The chemical tank of a spraying aircraft needs a lid that an operator in wet gloves can open at every refill.

The neck is 100 mm outside and 84 mm inside. Its right-hand thread stands out 2.5 mm, to 105 mm, with a 6 mm pitch. The ridge starts 19 mm below the neck's top and makes two turns. It is 3.2 mm wide at the neck and 1.5 mm at its crest, and its underside rises by 10° toward the crest. The tank's shoulder is 25 mm below the top. The neck is a rotational moulding, so expect its diameter to vary by some tenths of a millimetre.

A 4 mm foam gasket seals on the neck's top, and should be squeezed by 30 %. While spraying, up to 5 l/min of air must get in through a bought rubber valve. That valve snaps into a 6 mm hole in a wall 2.5 mm thick, and hangs 10 mm below the wall's top.

The lid meets pesticide and sun. 500 a year.

Polypropylene resists the chemicals and moulds well, so the cap is an injection moulding with a 2.5 mm top. Plain polypropylene turns brittle in the sun, so the grade must be a black one with UV stabiliser. Its skirt is 21.5 mm deep. With the gasket squeezed to 2.8 mm it ends 18.7 mm below the neck's top, clear of the shoulder.

An unscrewing core would cost too much at 500 a year. The skirt is moulded plain inside and the thread is cut afterwards on a lathe. The groove is 4 mm wide, with 0.7 mm of radial play for the neck's scatter. Its lower wall bears on the neck's ridge and pulls the gasket down. A relief above the thread gives the tool room to run out.

Eighteen upright ribs round the outside give wet gloves a hold. In the middle the top rises by 4 mm into a small dome with the 6 mm valve hole. The dome keeps the wall at 2.5 mm and lifts the valve away from the liquid.

The part in FreeCAD (millimetres):

```python
"""Filler cap. Its origin is the middle of the face that presses the gasket."""

import math
import FreeCAD as App
import Part
from FreeCAD import Vector

FILLER_D = 100
FILLER_TOP = 417
FILLER_CAP_D = 110.6
FILLER_CAP_WALL = 2.5
FILLER_CAP_H = 24
FILLER_PITCH, FILLER_RIDGE, FILLER_GROOVE, FILLER_PLAY, FILLER_RELIEF = 6, 2.5, 4, 0.7, (-10, -3)  # buttress thread 105 x 6
GASKET_T, GASKET_SQUEEZE, VENT_D = 4, 0.3, 6
UP = Vector(0, 0, 1)


def tan(degrees):
    return math.tan(math.radians(degrees))


def outline(points):
    """A closed wire through the (radius, z) points, in the plane y = 0."""
    return Part.makePolygon([Vector(r, 0, z) for r, z in points + points[:1]])


def turned(profile):
    """Revolves a profile of (radius, z) points about z."""
    return Part.Face(outline(profile)).revolve(Vector(0, 0, 0), UP, 360)


def helix(section, pitch, turns):
    """A right-handed thread about z, turn by turn: the (radius, z) section lies in the plane y = 0 where it starts."""
    r, z = section[0]
    path = Part.makeHelix(pitch, pitch, r)
    path.translate(Vector(0, 0, z))
    one = Part.Wire(path.Edges).makePipeShell([outline(section)], True, True)
    return [one.translated(Vector(0, 0, k * pitch)) for k in range(turns)]


CAP_Z, NECK_THREAD_Z, NECK_FLANK = FILLER_TOP + (1 - GASKET_SQUEEZE) * GASKET_T, FILLER_TOP - 19, tan(10)
FILLER_CAP_SKIRT = FILLER_CAP_H - FILLER_CAP_WALL
R_CAP_CREST, R_CAP_ROOT = FILLER_D / 2 + FILLER_PLAY, FILLER_D / 2 + FILLER_RIDGE + FILLER_PLAY
CAP_RUN_OUT = 3  # the relief slopes, so that the thread ends blunt
CAP_GROOVE_Z = NECK_THREAD_Z + FILLER_PLAY * NECK_FLANK - 0.03 - CAP_Z - FILLER_PITCH  # the lower wall, where it starts; it bears on the neck's ridge


def filler_cap_room():
    return turned([(0, 4), (10, 4), (10.5, 0), (R_CAP_CREST - 0.2, 0), (R_CAP_CREST + 0.05, FILLER_RIDGE - FILLER_CAP_SKIRT), (R_CAP_ROOT + 0.2, -FILLER_CAP_SKIRT), (0, -FILLER_CAP_SKIRT)])


def filler_cap_moulding():
    r = FILLER_CAP_D / 2
    body = turned([(0, 6.5), (12.5, 6.5), (13, FILLER_CAP_WALL), (r - 2.5, FILLER_CAP_WALL), (r - 0.3, 1), (r, -FILLER_CAP_SKIRT), (0, -FILLER_CAP_SKIRT)])
    # the first rib stands at -x, so that the seam of each cone is inside the wall
    rib = Part.makeCone(1.8, 1.5, FILLER_CAP_SKIRT, Vector(-(r - 0.3), 0, -FILLER_CAP_SKIRT))
    ribs = [rib.rotated(Vector(0, 0, 0), UP, k * 360 / 18) for k in range(18)]
    body = body.multiFuse(ribs).removeSplitter()
    body = body.cut(filler_cap_room())
    return body.cut(Part.makeCylinder(VENT_D / 2, 7))


def groove(low, high, r):
    return [(R_CAP_CREST - 1, low), (r, low), (r, high), (R_CAP_CREST - 1, high)]


cap = filler_cap_moulding()
cap = cap.cut(turned([(R_CAP_CREST - 1, FILLER_RELIEF[0] - CAP_RUN_OUT), *groove(*FILLER_RELIEF, R_CAP_ROOT + 0.1)[1:]]))
for turn in helix(groove(CAP_GROOVE_Z, CAP_GROOVE_Z + FILLER_GROOVE, R_CAP_ROOT), FILLER_PITCH, 3):  # cut on the lathe, for want of an unscrewing core
    cap = cap.cut(turn.rotated(Vector(0, 0, 0), UP, 180))

result = cap
Part.show(result)
```
